Two posts hold the floor and roof of a quadcopter apart at its nose, either side of the camera. We build 300 craft, so 600 posts a year.

Take the floor's upper face as datum. The roof's underside lies 28 mm above it. On the post's axis an M3 screw comes 6 mm up through the floor and another 6 mm down through the roof. The ears of both plates have a 3 mm radius round that axis. The upright plate beside the camera ends 3.7 mm behind the axis, over the full height.

The roof carries the battery; allow 36 N along one post. The nose also takes knocks in crashes. Every gram counts, and the post is in plain view.

The ends need room for an M3 thread, but the middle carries little, so the post is waisted. I turn it from 6061-T6: 5 mm across for 6.2 mm at each end, stepping down to 3.6 mm over the middle 8 mm. At 5 mm it stays inside the plates' ears and 1.2 mm clear of the upright plate.

The waist decides the holes. A 2.5 mm hole drilled right through would leave only 0.55 mm of wall there. So each end has its own blind hole, drilled 8 mm and tapped 7 mm, which takes the 6 mm of screw with 1 mm spare. The drill's point ends 8.75 mm in, before the post reaches its thinnest at 10 mm.

The smallest section is where the thread ends, 4.6 mm outside and 3 mm inside: 9.6 mm², so 36 N gives 3.8 MPa. A hard sideways knock will bend the post at its solid waist first.

CAD program (CadQuery, mm):

```python
"""Nose standoff."""

import math
import cadquery as cq

ROOM = 28
M3 = 3
STANDOFF_D, STANDOFF_EDGE, WAIST_D = 5, 0.2, 3.6
NOSE_TAP = 7
NOSE_DRILL = 8
TAP_DRILL = 2.5
STANDOFF_END = [(STANDOFF_D / 2 - STANDOFF_EDGE, 0), (STANDOFF_D / 2, STANDOFF_EDGE)]  # radius, length from the end
NOSE_PROFILE = [*STANDOFF_END, (STANDOFF_D / 2, 6.2), (2.25, 7.2), (2.25, 8.5), (WAIST_D / 2, 10)]  # radius, length from either end

hole = [(0, NOSE_DRILL + TAP_DRILL / 2 / math.tan(math.radians(59))), (TAP_DRILL / 2, NOSE_DRILL), (TAP_DRILL / 2, NOSE_TAP), (M3 / 2, NOSE_TAP), (M3 / 2, 0)]
post = (
    cq.Workplane("XZ")
    .polyline([*hole, *NOSE_PROFILE, *((r, ROOM - z) for r, z in reversed(hole + NOSE_PROFILE))])
    .close()
    .revolve(360, (0, 0, 0), (0, 1, 0))
)

result = post
```
